In a boxing machine's right shoulder, this piece holds the arm's gearmotor and ties the padded chest to the frame. From the shoulder axis, measured down the hanging arm and to the back, it joins the underside of a 30 mm square steel bar at 15 mm down, with a 4 mm gusset on the outboard face, 8 back; the 12 mm motor shaft, parallel to the axis, lies 140 down and 54 back, with the motor inboard and its three M6 bosses on a 50 mm circle, one of them straight above the shaft; a switch on the outboard face has M3 screws at 120.2 down, 23.4 back and at 106.2 down, 43.4 back, and its leads come through at 120 down, 14 in front; the chest board's back is 80 in front, with M6 screws 32 and 90 down, 24 outboard of the motor's seat. It takes 25 N m from a stalled motor and, when a boxer pushes near the chest's edge, up to 600 N at the chest screws, and ten are made a year.

Two faces at right angles are wanted, one for the motor and one for the chest, so a single 4 mm S355 sheet, laser-cut and bent once, does both jobs. It is welded to the bar and the gusset, takes a welded M6 nut behind each chest screw's hole, and is then zinc plated.

The chest flange is 90 mm long and 38 mm high. Its screws sit about 22 mm from the sheet's middle, so 600 N bends it with 13.2 N m: 13,200/(90 × 4²/6) = 55 MPa. A stalled motor loads each boss with 25/(3 × 0.025) = 333 N, which 6.2 mm holes in 4 mm steel carry easily.

A 14 mm slot runs from the shaft's place out through the lower edge. The motor slides in from below with its shaft in place, and can be changed without cutting a weld. The switch screws go into M3 threads in the plate itself, and a 16 mm window passes the leads. The lower corners are rounded to 10 mm.

CAD program (build123d, mm):

```python
"""Right motor plate.

x runs down the hanging arm from the shoulder axis, and z outboard from the motor's seat.
The sizes take y to the back; the last line mirrors the plate, so in the result y points to the front.
"""

import math
from build123d import *

LEFT, RIGHT = 1, -1
SIDES = (LEFT, RIGHT)
MAST_Y = 15
M6_HOLE = 6.6
STEEL, BEND_R = 4, 4  # the sheet's thickness and inner bend radius
BAR = 30
MOTOR_X, MOTOR_Y, MOTOR_BOLT_R, MOTOR_BOLT_ANGLES, MOTOR_HOLE = 140, 54, 25, (60, 180, 300), 6.2  # wiper motor, three M6 on a 50 circle
PLATE_Z, PLATE_END, PLATE_BACK, PLATE_FLANGE, CHEST_SCREW_X, CHEST_SCREW_Z = -184, 180, 92, 38, (32, 90), -160
FLANGE_END, PLATE_TOE, PLATE_R = 105, -35, 10  # flange and front corner stay well inside the chest board
LEAD_WINDOW_AT, LEAD_WINDOW = (120, -14), 16
SWITCH_AT, SWITCH_TURN = (113.2, 33.4), -30
CHEST_Y = -65
MICROSWITCH_LEVER_HX = 22.2  # holes' distance along the body
MICROSWITCH_LEVER_HY = 10.3  # holes' distance across the body
SHAFT_D = 12
SWITCH_HOLES = [(side * MICROSWITCH_LEVER_HX / 2, -side * MICROSWITCH_LEVER_HY / 2) for side in SIDES]


def polar(radius, angle):
    return radius * math.cos(math.radians(angle)), radius * math.sin(math.radians(angle))


def facing(way, x, y, z):
    """A place whose z looks to the back (1) or the front (-1), and whose y points outboard."""
    return Plane((x, y, z), x_dir=(-way, 0, 0), z_dir=(0, way, 0)).location


def handed(shape, side):
    with BuildPart() as piece:
        add(shape if side == LEFT else mirror(shape, Plane.XZ, mode=Mode.PRIVATE))
    return piece.part


def strip(points, thickness, radius):
    """The section of a bent sheet, through the corners of its middle line."""
    with BuildSketch() as bent:
        with BuildLine():
            FilletPolyline(*points, radius=radius + thickness / 2)
        trace(line_width=thickness)
    return bent.sketch


def switch_screws():
    return [(Pos(*SWITCH_AT) * Rot(0, 0, SWITCH_TURN) * Pos(*hole)).position for hole in SWITCH_HOLES]


side = RIGHT

top, front = BAR / 2, CHEST_Y - MAST_Y
root = front + STEEL + BEND_R
section = strip([(root + STEEL, STEEL / 2), (front + STEEL / 2, STEEL / 2), (front + STEEL / 2, PLATE_FLANGE)], STEEL, BEND_R)
with BuildPart() as plate:
    extrude(Plane.YZ.offset(top) * section, amount=FLANGE_END - top, dir=(1, 0, 0))
    fillet(plate.edges().filter_by(Axis.Y).group_by(Axis.Z)[-1].sort_by(Axis.X)[-1], PLATE_R)
    with BuildSketch() as floor:
        Polygon((top, root), (FLANGE_END, root), (FLANGE_END, root + STEEL), (PLATE_END, PLATE_TOE), (PLATE_END, PLATE_BACK), (MOTOR_X - BAR, PLATE_BACK), (top, BAR), align=None)
        fillet(floor.vertices().group_by(Axis.X)[-1], PLATE_R)
        with Locations((PLATE_END, MOTOR_Y)):
            SlotCenterToCenter(2 * (PLATE_END - MOTOR_X), SHAFT_D + 2, mode=Mode.SUBTRACT)  # the motor slides in from below
        with Locations(*[(MOTOR_X + x, MOTOR_Y + y) for x, y in (polar(MOTOR_BOLT_R, a) for a in MOTOR_BOLT_ANGLES)]):
            Circle(MOTOR_HOLE / 2, mode=Mode.SUBTRACT)
        with Locations(LEAD_WINDOW_AT):
            Circle(LEAD_WINDOW / 2, mode=Mode.SUBTRACT)
        with Locations(*switch_screws()):
            Circle(1.5, mode=Mode.SUBTRACT)  # M3
    extrude(amount=STEEL)
    with Locations(*[facing(-1, x, front, CHEST_SCREW_Z - PLATE_Z) for x in CHEST_SCREW_X]):
        Hole(M6_HOLE / 2, STEEL)

result = handed(plate.part, side)
```
